This part stands on a robot arm's waist output and holds the shoulder actuator. From the centre of the waist's output face, z up and the arm toward -y, the waist offers a 16 mm pilot, a 4 mm pin and six M5 threads on a 32 mm circle, with the base's top at z = -1; the shoulder axis lies at z = 64, its output face at y = -36 and the passing arm at y = -39. The shoulder actuator is 98 mm across and 53 mm long, its front face 9 mm behind the output face with a 70 mm boss and six M4 threads on 90 mm; each actuator gives 35 N·m at peak, the shoulder's has its own cooler but may run at 49 °C, which must not soften its holder, the controller folds the arm when the case reaches 50 °C, leads climb the +x side, and we build 100 a year.

Both actuators' peaks meet here, 35 N·m of twist and 35 N·m of tilt, beside a hot case. The part is printed in PLA with the front wall on the bed, so the layers lie in the plane of the tilt.

The case slides into a 98.5 mm bore from behind and is screwed to an 8 mm front wall. A 50 mm hub, 2.5 mm high, lifts the body clear of the base. Its six M5 screws sit below the bore's floor. They are driven through the empty bore from a 44 mm window in the top, before the actuator goes in.

PLA creeps under screw heads, so the holes are sized for steel sleeves. At the hub 35 N·m puts 365 N on each, or 6 MPa on 7.5 × 8 mm.

A 103 mm air ring keeps the case off the wall round it. The front wall still touches the case and gets nearly as hot. PLA bears 50 °C, only 1 °C more, so the part relies on the controller to fold the arm there. Four slots in the flank let air in and the window lets it out. The ring leaves only 2 mm of wall over the round top, which carries little. Two tunnels take cable ties.

The part in FreeCAD (millimetres):

```python
"""Shoulder housing."""

import math

import FreeCAD as App
import Part
from FreeCAD import Vector

EDGE = 2  # chamfer on outer edges
LEAD_IN = 0.5
FIT = 0.2  # play of pilot and pin
POCKET_PLAY = 0.5  # round an actuator's case


class M4:
    washer_d = 8  # small washer, ISO 7092
    sleeve_d = 6


class M5:
    washer_d = 10
    sleeve_d = 7.5


WASHER_PLAY = 0.5


class LARGE:  # DM-J8009P
    d = 98
    face = 9
    case_pcd = 90
    case_screw = M4
    out_pcd = 32
    out_screw = M5
    pilot_d = 16
    pin_d = 4
    opening = 79


PILOT_H, PIN_H = 1.5, 3  # pilot and clocking pin on each output; the sleeved screws carry the torque
PIN_SLOT = 0.6  # the pin lies in a radial slot this much longer than wide, so that the pilot alone centres the hub
CASE_ANGLES = range(0, 360, 60)
OUTPUT_ANGLES = range(30, 360, 60)
BASE_H = 81
LARGE_WALL, LARGE_GRIP = 8, 3.5  # end wall that carries a large actuator, and what is left under its screws
VENT_W, VENT_PITCH, VENT_COUNT = 5, 10, 4  # slots that open the air gap round the actuator
SHOULDER_Z = 146
SHOULDER_W, SHOULDER_DEPTH, SHOULDER_R = 120, 70, 15
SHOULDER_BOTTOM, SHOULDER_FLANK = 84.5, 160.5
SHOULDER_BARREL_D, SHOULDER_WINDOW_D = 107, 44  # round top with a window for the key
LARGE_HUB_D, SHOULDER_GRIP, SHOULDER_TIE_Z = 50, 8, 130
RIM_TIE_ANGLE, RIM_TIE_Y = 35, 29  # tie through the rim behind the actuator
SHOULDER_AIR_D, SHOULDER_AIR_INSET, SHOULDER_AIR_H = 103, 4, 46  # air gap over the actuator's cooling grooves
SHOULDER_VENT_Y, SHOULDER_VENT_Z, SHOULDER_VENT_L = -7, 135, 28  # air enters by the +x flank and leaves by the window
TIE_Y = 18  # the leads' line on the +x flank
TIE_LOOP = 10
TIE_W = 2.5
TIE_T = 1
TIE_LIFT = 1


def pos(x=0, y=0, z=0):
    return App.Placement(Vector(x, y, z), App.Rotation())


def turn(axis, angle):
    return App.Placement(Vector(), App.Rotation(axis, angle))


def spot(origin, z_dir, x_dir=Vector(1, 0, 0)):
    return App.Placement(origin, App.Rotation(x_dir, z_dir.cross(x_dir), z_dir, "ZXY"))


def placed(shape, at):
    return shape.transformed(at.toMatrix())


def ring(pcd, angles, z=0):
    return [turn(Vector(0, 0, 1), a) * pos(pcd / 2, 0, z) for a in angles]


FLIP = turn(Vector(1, 0, 0), 180)


def drill(places, d, depth):
    return [placed(Part.makeCylinder(d / 2, depth, Vector(0, 0, -depth)), p) for p in places]


def lead_in(at, d):
    cone = Part.makeCone(d / 2 - LEAD_IN, d / 2 + LEAD_IN, 2 * LEAD_IN, Vector(0, 0, -2 * LEAD_IN))
    return [placed(cone, at)]


def screw_holes(heads, thread, grip, sink):
    """Holes for screws' sleeves below the faces that the heads bear on, counterbores above them."""
    holes = drill(heads, thread.sleeve_d, grip)
    return holes + drill([h * FLIP for h in heads], thread.washer_d + WASHER_PLAY, sink)


def slot_wire(separation, width, z=0):
    c, r = separation / 2, width / 2
    return Part.Wire([
        Part.LineSegment(Vector(-c, -r, z), Vector(c, -r, z)).toShape(),
        Part.Arc(Vector(c, -r, z), Vector(c + r, 0, z), Vector(c, r, z)).toShape(),
        Part.LineSegment(Vector(c, r, z), Vector(-c, r, z)).toShape(),
        Part.Arc(Vector(-c, r, z), Vector(-c - r, 0, z), Vector(-c, -r, z)).toShape(),
    ])


def actuator_seat(at, unit, depth, wall, grip):
    """Pocket for a case, with the opening and the screws in its end wall."""
    tools = drill([at], unit.d + POCKET_PLAY, depth)
    tools += lead_in(at * pos(0, 0, -depth) * FLIP, unit.d + POCKET_PLAY)
    tools += drill([at * FLIP], unit.opening, wall)
    tools += lead_in(at * pos(0, 0, wall), unit.opening)
    heads = [at * s for s in ring(unit.case_pcd, CASE_ANGLES, grip)]
    return tools + screw_holes(heads, unit.case_screw, grip, wall - grip)


def hub_seat(unit, grip, sink):
    """Face of a hub on an output: a bore for the pilot, a slot for the pin, and six screws."""
    tools = drill([FLIP], unit.pilot_d + FIT, PILOT_H + LEAD_IN)
    tools += lead_in(FLIP, unit.pilot_d + FIT)
    pin = pos(unit.out_pcd / 2)
    width = unit.pin_d + FIT
    slot = Part.Face(slot_wire(PIN_SLOT, width)).extrude(Vector(0, 0, PIN_H + LEAD_IN))
    mouth = Part.makeLoft(
        [slot_wire(PIN_SLOT, width + 2 * LEAD_IN), slot_wire(PIN_SLOT, width, LEAD_IN)], True, True)
    tools += [placed(slot, pin), placed(mouth, pin)]
    return tools + screw_holes(ring(unit.out_pcd, OUTPUT_ANGLES, grip), unit.out_screw, grip, sink)


def air_gap(unit, d, z, height):
    """A ring of air that keeps the warm case off the wall."""
    r, c = d / 2, (d - unit.d) / 2
    section = Part.makePolygon([
        Vector(0, 0, z),
        Vector(r - c, 0, z),
        Vector(r, 0, z + c),
        Vector(r, 0, z + height - c),
        Vector(r - c, 0, z + height),
        Vector(0, 0, z + height),
        Vector(0, 0, z),
    ])
    return Part.Face(section).revolve(Vector(), Vector(0, 0, 1), 360)


def vent_row(at, length, depth):
    """A row of slots into a flat face; they lie along y."""
    slot = Part.Face(slot_wire(length - VENT_W, VENT_W)).extrude(Vector(0, 0, -depth))
    return [
        placed(slot, at * pos((i - (VENT_COUNT - 1) / 2) * VENT_PITCH) * turn(Vector(0, 0, 1), 90))
        for i in range(VENT_COUNT)
    ]


def tie_tunnel(at):
    """Tunnel for a cable tie under a face; the leads run along y."""
    half = TIE_W / 2 + 0.5
    tunnel = Part.makeCylinder(TIE_LOOP / 2 + TIE_T + 0.6, 2 * half, Vector(0, 0, -half))
    tunnel = tunnel.cut(Part.makeCylinder(TIE_LOOP / 2, 2 * half, Vector(0, 0, -half)))
    return [placed(tunnel, at * pos(0, 0, TIE_LIFT) * turn(Vector(1, 0, 0), 90))]


J1_FACE_Z = BASE_H - LARGE_WALL + LARGE.face
J2_SEAT = spot(Vector(0, LARGE_WALL - SHOULDER_DEPTH / 2, SHOULDER_Z - J1_FACE_Z), Vector(0, -1, 0))
SHOULDER_TIE = spot(
    Vector(SHOULDER_W / 2, TIE_Y, SHOULDER_TIE_Z - J1_FACE_Z), Vector(1, 0, 0), Vector(0, 1, 0))
RIM_TIE = (pos(0, RIM_TIE_Y, SHOULDER_Z - J1_FACE_Z) * turn(Vector(0, 1, 0), RIM_TIE_ANGLE)
           * pos(0, 0, SHOULDER_BARREL_D / 2))

axis_z, bottom = SHOULDER_Z - J1_FACE_Z, SHOULDER_BOTTOM - J1_FACE_Z
flank = SHOULDER_FLANK - J1_FACE_Z
side = SHOULDER_W / 2
front = -SHOULDER_DEPTH / 2
barrel_r = SHOULDER_BARREL_D / 2
barrel_x = math.sqrt(barrel_r**2 - (flank - axis_z)**2)  # where the round top meets the flanks' top
bend = SHOULDER_R * (1 - math.sqrt(0.5))


def point(x, z):
    return Vector(x, front, z)


def line(a, b):
    return Part.LineSegment(point(*a), point(*b)).toShape()


def arc(a, b, c):
    return Part.Arc(point(*a), point(*b), point(*c)).toShape()


profile = Part.Wire([
    line((-side + SHOULDER_R, bottom), (side - SHOULDER_R, bottom)),
    arc((side - SHOULDER_R, bottom), (side - bend, bottom + bend), (side, bottom + SHOULDER_R)),
    line((side, bottom + SHOULDER_R), (side, flank - EDGE)),
    line((side, flank - EDGE), (side - EDGE, flank)),
    line((side - EDGE, flank), (barrel_x, flank)),
    arc((barrel_x, flank), (0, axis_z + barrel_r), (-barrel_x, flank)),
    line((-barrel_x, flank), (-side + EDGE, flank)),
    line((-side + EDGE, flank), (-side, flank - EDGE)),
    line((-side, flank - EDGE), (-side, bottom + SHOULDER_R)),
    arc((-side, bottom + SHOULDER_R), (-side + bend, bottom + bend), (-side + SHOULDER_R, bottom)),
])
housing = Part.Face(profile).extrude(Vector(0, SHOULDER_DEPTH, 0))
rims = [e for e in housing.Edges if abs(abs(e.CenterOfMass.y) - SHOULDER_DEPTH / 2) < 1e-3]
housing = housing.makeChamfer(EDGE, rims)
housing = housing.fuse(Part.makeCylinder(LARGE_HUB_D / 2, bottom)).removeSplitter()

cuts = actuator_seat(J2_SEAT, LARGE, SHOULDER_DEPTH - LARGE_WALL, LARGE_WALL, LARGE_GRIP)
cuts += hub_seat(LARGE, SHOULDER_GRIP, axis_z - SHOULDER_GRIP)
cuts += drill([pos(0, 0, axis_z) * FLIP], SHOULDER_WINDOW_D, SHOULDER_BARREL_D)
cuts.append(placed(air_gap(LARGE, SHOULDER_AIR_D, SHOULDER_AIR_INSET, SHOULDER_AIR_H), J2_SEAT * FLIP))
cuts += vent_row(
    spot(Vector(SHOULDER_W / 2, SHOULDER_VENT_Y, SHOULDER_VENT_Z - J1_FACE_Z), Vector(1, 0, 0), Vector(0, 0, 1)),
    SHOULDER_VENT_L, SHOULDER_W / 4)
cuts += tie_tunnel(SHOULDER_TIE)
cuts += tie_tunnel(RIM_TIE)
for tool in cuts:
    housing = housing.cut(tool)

result = housing.removeSplitter()
Part.show(result)
```
